Back padding is needed for a formed plastic ride seat. It spreads the rider's weight when the arm lays the seat on its back, with up to 2 g on a person of 120 kg.

Heights are measured down from the centres of the two shoulder-strap slots. With their rubber edging these reach 14 mm down, and nothing may cover them. The shell's back is flat from there to 380 mm down, and 130 mm to each side of the middle. Lower down it curves toward the rider, by 1 mm at 415 mm down. A separate lumbar pad, 250 mm wide, will be glued onto the lower part; its upper edge is 265 mm down. The piece is glued on, with no other fixing. Two to a ride, so 24 a year.

The shell is flat here to about 1 mm, so plain foam sheet follows it, and the rider's back does the shaping. I die-cut it from 25 mm foam; for 24 pieces a year a mould makes no sense. The foam must be a firm grade: 2 g on 120 kg is 2.4 kN, or 24 kPa over the whole pad, and soft upholstery foam goes flat under that. Order one that gives no more than 40% of its thickness at 24 kPa.

It is 260 mm wide, the full flat of the shell, and 380 mm high, from 35 to 415 mm below the slots. The upper edge keeps 21 mm away from the slots' edging, so the shoulder straps run free. The lumbar pad finds 150 mm of overlap to glue to.

The corners have 40 mm radii. Square foam corners are the first to peel when riders slide in and out. The whole back face takes glue, so 2 g loads press the pad onto the shell and don't pull at an edge.

CAD program (CadQuery, mm):

```python
"""Back cushion. The origin is the middle of the glued face, 225 mm below the slots' centres; z points to the rider."""

import cadquery as cq

CUSHION_T = 25

result = (
    cq.Workplane("XY")
    .rect(260, 380)
    .extrude(CUSHION_T)
    .edges("|Z")
    .fillet(40)
)
```
